Below a robot's head the chest is open, and this black part hides what lies inside. Datum: the top of the neck plate, on the head's upright turning axis.
- Neck plate: M3 threads at ±49 mm, 24 mm ahead.
- Servo on the plate: 28.5 wide, 36 high, from 11.5 mm ahead to 35 mm behind. The head's post is fitted later from above. Its foot is 22 × 14 mm, and two 3 mm leads rise beside it.
- Two shoulder drives, Ø74, lie across, 32 mm behind and 10 mm below the datum. They reach in to 39 mm from the middle.
- Torso plates: inner faces at ±62 mm.
- Chest shell: its opening is 120.4 mm wide and ends 73 mm behind. In the middle its inside lies 58.6 mm ahead and 75.6 mm up, with a 45.6 mm radius between. Towards the sides it draws in: at ±61 mm it lies 4 mm further back and 3 mm lower, and the radius is 4 mm less.
- Head: 119 mm wide. It nods ±60° about a cross axis 23 mm ahead and 110 mm up, and dips into the opening. Its lower rear edge swings 54.7 mm from that axis, and its chin comes down to 34 mm above the datum. Turned aside, it is stopped before it meets the shell.
- No load but a hand's touch. 100 a year.

The part only has to look closed and fit round its neighbours. It is a deep, stepped shell in small numbers, so it is printed in ABS, filled and painted.

The floor is 2 mm thick and lies on the neck plate, where two M3 screws hold it. From 13 mm ahead of the axis it steps up to 28.5 mm, which clears the tops of the shoulder drives by 1.5 mm. The side walls are 1.6 mm thick and stand 0.2 mm inside the torso plates, just outside the shell's opening, so no gap shows from above. The outer edges follow the shell's inside with 0.3 mm to spare. A print this wide can come out 0.4 mm over, which takes up all the play between the plates, and filler and paint add to it. So the outer faces and edges, which are hidden, stay bare and are sanded until the liner drops in and the shell goes on freely.

A hood covers the servo. It narrows from 86 mm wide at the floor to 35 mm at the top, 53 mm up. The nodding head clears it by 2.5 mm, and the side walls by 0.7 mm each. Of those 0.7 mm the print errors of liner and head can take 0.2 mm each, and filler and paint some 0.15 mm on each, which leaves nothing. So the side walls are sanded inside too, until the painted well is at least 120.4 mm wide; that keeps 0.35 mm. The hood's Ø28 hole lets the post's foot through, which measures 26.1 mm across its corners. The two leads pass it too, and rub on its rim as the head turns. A square rim would chafe their jackets, so both its edges are rounded to 0.8 mm, and sanded smooth before painting.

CAD program (FreeCAD, mm):

```python
"""Neck liner. The black well under the head, with the cone that hides the yaw servo.
The origin is the middle of the torso's waist axis. The brief's datum lies at y = -28, z = 333, and ahead is -y."""

import math
import FreeCAD as App
import Part
from FreeCAD import Vector


def grid(us, vs):
    return [(u, v) for u in us for v in vs]


def both(size, about=0):
    return (about - size, about + size)


CLEAR = {2.5: 2.9, 3: 3.4, 4: 4.5, 5: 5.5, 6: 6.6, 8: 9, 10: 11}
WALL = 2  # plastic covers
MODULE_CAN = 74
SHOULDER_Z = 1176
WAIST_Z = 853
TORSO_R, TORSO_TOP, TORSO_TOP_R, TORSO_WALL = 89, 411, 48, 2.4
TORSO_CROWN = ((0, 0), (24, 0.5), (46, 2), (65, 4.8), (77, 9), (82.5, 15), (84, 22))  # x, and how far the outline draws in there
NECK_Y = -28
NECK_HALF = 60.2
NECK_BACK = 45
CONE_TOP = 386
NECK_PLATE_Z = (323, 333)
LINER_SCREWS = grid(both(49), [-52])
HORN_D = 21


def outline(*corners):
    """A closed wire from corners (x, y, z) or (x, y, z, radius) in one plane."""
    points = [Vector(*c[:3]) for c in corners]
    ends = []
    for k, corner in enumerate(corners):
        here, radius = points[k], corner[3] if len(corner) > 3 else 0
        back = (points[k - 1] - here).normalize()
        on = (points[(k + 1) % len(points)] - here).normalize()
        half = back.getAngle(on) / 2
        run = radius / math.tan(half)
        middle = here + (back + on).normalize() * (radius / math.sin(half) - radius)
        ends.append((here + back * run, middle, here + on * run))
    edges = []
    for k, (start, middle, end) in enumerate(ends):
        if (start - ends[k - 1][2]).Length > 1e-6:
            edges.append(Part.LineSegment(ends[k - 1][2], start).toShape())
        if (end - start).Length > 1e-6:
            edges.append(Part.Arc(start, middle, end).toShape())
    return Part.Wire(edges)


def panel(xs, ys, z, radius=0):
    """A rectangle between limits, with round corners."""
    return outline((xs[0], ys[0], z, radius), (xs[1], ys[0], z, radius),
                   (xs[1], ys[1], z, radius), (xs[0], ys[1], z, radius))


def drum(diameter, a, b, spots=((0, 0),)):
    """Cylinders from a to b along z."""
    return [Part.makeCylinder(diameter / 2, b - a, Vector(x, y, a)) for x, y in spots]


def torso_skin(wall=0):
    sections = []
    for x, inset in [(-x, inset) for x, inset in TORSO_CROWN[:0:-1]] + list(TORSO_CROWN):
        r, top = TORSO_R - inset - wall, TORSO_TOP - 0.8 * inset - wall
        corner = TORSO_TOP_R - inset - wall
        sections.append(outline((x, -r, -r, r), (x, r, -r, r), (x, r, top, corner), (x, -r, top, corner)))
    return Part.makeLoft(sections, True, False, False, 8)


floor, step = NECK_PLATE_Z[1], SHOULDER_Z - WAIST_Z + MODULE_CAN / 2 + 1.5


def well(inset, half):
    back = NECK_BACK + WALL - inset
    profile = outline((-half, -100, floor + inset), (-half, -41 - inset, floor + inset, 3),
                      (-half, -34 - inset, step + inset, 6), (-half, back, step + inset),
                      (-half, back, 450), (-half, -100, 450))
    return Part.Face(profile).extrude(Vector(2 * half, 0, 0))


def cone(wall):
    return Part.makeLoft([panel(both(half - wall), (NECK_Y - half + wall, back - wall), z, half - wall - 0.5)
                          for z, half, back in ((floor - wall, 43, 40), (CONE_TOP - wall, 17.5, 24))], True, True)


liner = well(0, NECK_HALF + 1.6)  # 0.2 short of each torso plate: the outer faces stay bare, and are sanded to fit
liner = liner.common(torso_skin(TORSO_WALL + 0.3))
liner = liner.cut(well(WALL, NECK_HALF).cut(cone(0)))
liner = liner.cut(cone(WALL))
liner = liner.cut(drum(HORN_D + 7, CONE_TOP - 5, 450, [(0, NECK_Y)]))
rim = [e for e in liner.Edges if isinstance(e.Curve, Part.Circle) and abs(e.Curve.Radius - (HORN_D + 7) / 2) < 0.01]
liner = liner.makeFillet(0.8, rim)  # the head's leads rub on this rim
liner = liner.cut(drum(CLEAR[3], floor, floor + WALL, LINER_SCREWS))

result = liner
Part.show(result)
```
